Please design the fork that joins an actuator's rod to the load's eye, to ISO 8140, size 16 x 32. It passes up to 7,562 N in push and pull.

The rod has a male M16 x 1.5 thread and a jam nut; the nut's front face is the datum, and at least 24 mm of thread reaches past it. The pin's axis is 64 mm ahead. The pin is 15.95 mm across and 31 mm long, and the eye is 16 mm thick. The pin's spring clip lies flat on one side of the fork, 16 mm from the axis, and wraps round a neck of 26 mm diameter between 4 and 21 mm from the datum.

Wash water reaches all of it. We need 400 a year.

The standard fixes a 32 mm square, so I start from square bar and turn the neck and the end cones on it. Stainless 303 resists the wash water, if less well than 316, and cuts cleanly, which suits a part with a long thread and a deep slot.

The slot is 16.2 mm wide, 0.1 mm clear on each side of the eye, and leaves two cheeks of 7.9 mm. Across the pin hole they carry 7,562 / (2 x 7.9 x 16) = 30 MPa. The slot's root is 32 mm behind the pin, which gives the eye room to swing.

The M16 x 1.5 thread runs right through to the slot, so it can be tapped without a blind end and the length can be adjusted.

The neck is 24 mm long, 3 mm more than the clip's band reaches. The pin holes are reamed in line before the slot is milled.

The part in CadQuery (millimetres):

```python
"""Clevis."""

import cadquery as cq

EDGE = 0.5  # edge break and lead-in
SMALL_EDGE = 0.3
STUD_D = 16
FORK_W, FORK_L, FORK_R = 32, 83, 1
FORK_SLOT, FORK_ROOT = 16.2, 32
NECK_D, NECK_L = 26, 24
NECK_EDGE = 2
FORK_SWING = 46  # clears the square bar's corners
FORK_BACK_CONE, FORK_TIP_CONE = 3.5, 2
PIN_D = 16
PIN_Z = 64
CLEVIS_OUT = [
    (NECK_D - 2 * NECK_EDGE, 0),
    (NECK_D, NECK_EDGE),
    (NECK_D, NECK_L),
    (FORK_W - 1, NECK_L),
    (FORK_SWING, NECK_L + FORK_BACK_CONE),
    (FORK_SWING, FORK_L - FORK_TIP_CONE),
    (FORK_W - 1, FORK_L),
]

turned = (
    cq.Workplane("XZ")
    .polyline([(0, 0), *[(d / 2, z) for d, z in CLEVIS_OUT], (0, FORK_L)])
    .close()
    .revolve(360, (0, 0, 0), (0, 1, 0))
)

slot = cq.Workplane("XY", origin=(0, 0, FORK_ROOT)).box(
    FORK_SLOT, FORK_W, FORK_L, centered=(True, True, False)
)

clevis = (
    cq.Workplane("XY")
    .rect(FORK_W, FORK_W)
    .extrude(FORK_L)
    .edges("|Z")
    .fillet(FORK_R)
    .intersect(turned)
    .cut(slot)
    .faces("<Z")
    .workplane(origin=(0, 0, 0))
    .cskHole(STUD_D, STUD_D + 2 * SMALL_EDGE, 90)
)

for side in (">X", "<X"):
    clevis = (
        clevis.faces(side)
        .workplane(origin=(0, 0, PIN_Z))
        .cskHole(PIN_D, PIN_D + 2 * EDGE, 90, depth=FORK_W / 2)
    )

result = clevis
```
